We need 10,000 coil carriers a year for a potted 24 V holding magnet. Heights are from the floor of its steel cup.

- Cup: bore 34.5 mm, floor corner radius 0.5 mm, working face at 18.5 mm.
- Centre: an 18 mm steel pole and magnet drop through after the coil is in, and this part centres them.
- Winding: 1,056 turns of 0.25 mm enamelled wire in 24 layers, under 0.1 mm of tape.
- Leads: two, 1.5 mm thick, enter side by side at 2 mm height in a sleeve 3.4 mm wide that ends 15.5 mm from the axis. They bend at 5 mm radius. Each meets a winding end in a sleeved splice, 1.8 mm thick and 8 mm long.
- Resin: poured from the face to 18 mm. It must reach the floor, let air out and cover the part.

The coil reaches 75 °C; insulation is class B.

Winding, centring and lead routing in one piece call for a moulding, here in flame-retardant PBT-GF30. It pulls along the axis, with two slides for the winding room.

The barrel is 20.2 mm outside. Its bore is 18.3 mm at a waist 9 mm up and opens by 0.5° both ways, so the tool halves part there. Between the flanges, 12.5 mm takes 44 turns a layer.

Three pips on each flange, on a 34.3 mm circle, centre the part in the cup. Six notches in each flange edge leave 0.65 mm to the wall for resin and air. At 17.5 mm high, the part lies 0.5 mm under the resin.

The rear flange stands 3 mm off the floor to house the leads. Two curved guides form a 3.9 mm fork that takes the sleeve and sets the part's angle. Cradles 2.1 mm wide hold the splices, three ribs help carry the flange, and two 1 mm slots pass the winding's start and finish.

The part in CadQuery (millimetres):

```python
"""Bobbin."""

import cadquery as cq
from math import cos, radians, sin, tan

BODY_D = 40
BORE_D = 34.5
RED, BLACK = -1, 1  # the side of the exit on which each lead lies
BOBBIN_L, BARREL_D, FLANGE_D, FLANGE_T, ROOT_R = 17.5, 20.2, 34, 1, 0.3
BOBBIN_BORE, WAIST_Z, BOBBIN_LEAD_IN = 18.3, 9, 0.4  # 0.3 of play on magnet and pole
CHAMBER_H = 3  # room for leads and splices behind the rear flange
DRAFT, BORE_DRAFT, FLANGE_DRAFT = 1, 0.5, 0.5
WINDOW_Z0, WINDOW_Z1 = CHAMBER_H + FLANGE_T, BOBBIN_L - FLANGE_T
PIP_D, PIP_R, PIP_COUNT = BORE_D - 0.2, 5, 3  # centre the bobbin in the bore, with 0.2 of play
GATE_FLAT = 16.6  # keeps the gate's scar clear of the bore
NOTCH_R, NOTCH_COUNT, NOTCH_FLOOR = 2.5, 6, 16.6  # let resin down and air up
RIB_T, RIB_END, RIB_ANGLES = 1, 16, (-60, 0, 60)
FORK_W, FORK_FLARE = 3.9, 5  # takes the exit sleeve, which clocks the bobbin
CRADLE_W, CRADLE_L = 2.1, 6  # takes a sleeved splice
SLOT_W, SLOT_ANGLE, SLOT_FLOOR = 1, 70, {RED: 10.5, BLACK: 15.7}  # for the winding's start and finish
SPLICE_X = -2
SPLICE_Y = 13.2
SHRINK_GRIP = 2.5
LEAD_D = 1.5
LEAD_BEND, FORK_X = 5, -15.5


def bore_r(z):
    """The bobbin's bore opens from its waist toward both ends."""
    return BOBBIN_BORE / 2 + abs(z - WAIST_Z) * tan(radians(BORE_DRAFT))


def taper_at(r):
    """The flanges thin toward their rims."""
    return (r - BARREL_D / 2) * tan(radians(FLANGE_DRAFT))


def make_flanges():
    """A full-length column with the flanges' outline; the winding's slots are in its rear half only."""
    column = (
        cq.Workplane("XY")
        .circle(FLANGE_D / 2)
        .extrude(BOBBIN_L)
        .polarArray(PIP_D / 2 - PIP_R, 180, 360, PIP_COUNT)
        .circle(PIP_R)
        .extrude(BOBBIN_L)
        .polarArray(NOTCH_FLOOR + NOTCH_R, 180 / NOTCH_COUNT, 360, NOTCH_COUNT)
        .circle(NOTCH_R)
        .cutBlind(BOBBIN_L)
        .moveTo(GATE_FLAT + FLANGE_D / 2, 0)
        .rect(FLANGE_D, FLANGE_D)
        .cutBlind(BOBBIN_L)
    )
    for side, floor in SLOT_FLOOR.items():
        slot = (
            cq.Workplane("XY")
            .box(FLANGE_D / 2, SLOT_W, BOBBIN_L / 2, centered=(False, True, False))
            .edges("|Z")
            .fillet(ROOT_R)
            .translate((floor, 0, 0))
            .rotate((0, 0, 0), (0, 0, 1), side * SLOT_ANGLE)
        )
        column = column.cut(slot)
    return column


def guide_outline(z, thickness):
    """The curved lead guide on the black side, as a closed wire at height z."""
    bend_y = LEAD_D / 2 + LEAD_BEND
    guide_r = bend_y - FORK_W / 2 - RIB_T / 2
    inner, outer = guide_r - thickness / 2, guide_r + thickness / 2
    start = -(90 + FORK_FLARE)

    def at(r, angle):
        return (FORK_X + r * cos(radians(angle)), bend_y + r * sin(radians(angle)))

    return (
        cq.Workplane("XY", origin=(0, 0, z))
        .moveTo(*at(inner, start))
        .threePointArc(at(inner, start / 2), at(inner, 0))
        .tangentArcPoint(at(outer, 0), relative=False)
        .threePointArc(at(outer, start / 2), at(outer, start))
        .tangentArcPoint(at(inner, start), relative=False)
        .close()
        .val()
    )


def make_feet():
    """Three ribs, two cradles, and two curved lead guides whose outer ends make the fork."""
    rib_root = (BOBBIN_BORE + BARREL_D) / 4
    cradle_x = SPLICE_X - SHRINK_GRIP + CRADLE_L / 2
    wall_y = (CRADLE_W + RIB_T) / 2
    feet = (
        cq.Workplane("XY", origin=(0, 0, CHAMBER_H))
        .pushPoints([(cradle_x, side * SPLICE_Y + y) for side in (RED, BLACK) for y in (-wall_y, wall_y)])
        .slot2D(CRADLE_L, RIB_T)
        .extrude(-CHAMBER_H, taper=DRAFT)
    )
    rib = (
        cq.Workplane("XY", origin=(0, 0, CHAMBER_H))
        .moveTo((rib_root + RIB_END) / 2, 0)
        .rect(RIB_END - rib_root, RIB_T)
        .extrude(-CHAMBER_H, taper=DRAFT)
    )
    for angle in RIB_ANGLES:
        feet = feet.union(rib.rotate((0, 0, 0), (0, 0, 1), angle))
    tip_t = RIB_T - 2 * CHAMBER_H * tan(radians(DRAFT))
    guide = cq.Workplane(
        obj=cq.Solid.makeLoft([guide_outline(0, tip_t), guide_outline(CHAMBER_H, RIB_T)], True)
    )
    return feet.union(guide).union(guide.mirror("XZ"))


def make_bobbin():
    barrel, rim, mouth = BARREL_D / 2, BODY_D / 2, BOBBIN_L - BOBBIN_LEAD_IN
    foot = barrel - CHAMBER_H * tan(radians(BORE_DRAFT))
    spool = (
        cq.Workplane("XZ")
        .polyline([
            (bore_r(0), 0), (foot, 0), (barrel, CHAMBER_H), (rim, CHAMBER_H), (rim, WINDOW_Z0 - taper_at(rim)),
            (barrel, WINDOW_Z0), (barrel, WINDOW_Z1), (rim, WINDOW_Z1 + taper_at(rim)), (rim, BOBBIN_L),
            (bore_r(mouth) + BOBBIN_LEAD_IN, BOBBIN_L), (bore_r(mouth), mouth), (bore_r(WAIST_Z), WAIST_Z),
        ])
        .close()
        .revolve(360, (0, 0, 0), (0, 1, 0))
    )
    # the winding window's two root corners
    spool = spool.edges("%CIRCLE").filter(
        lambda e: abs(e.radius() - barrel) < 1e-4 and e.Center().z > CHAMBER_H + FLANGE_T / 2
    ).fillet(ROOT_R)

    bobbin = make_flanges().intersect(spool).union(make_feet())
    flange_back = bobbin.faces("|Z").filter(lambda f: abs(f.Center().z - CHAMBER_H) < ROOT_R).val()
    roots = [edge for wire in flange_back.innerWires() for edge in wire.Edges()]
    return bobbin.newObject(roots).fillet(ROOT_R)


result = make_bobbin()
```
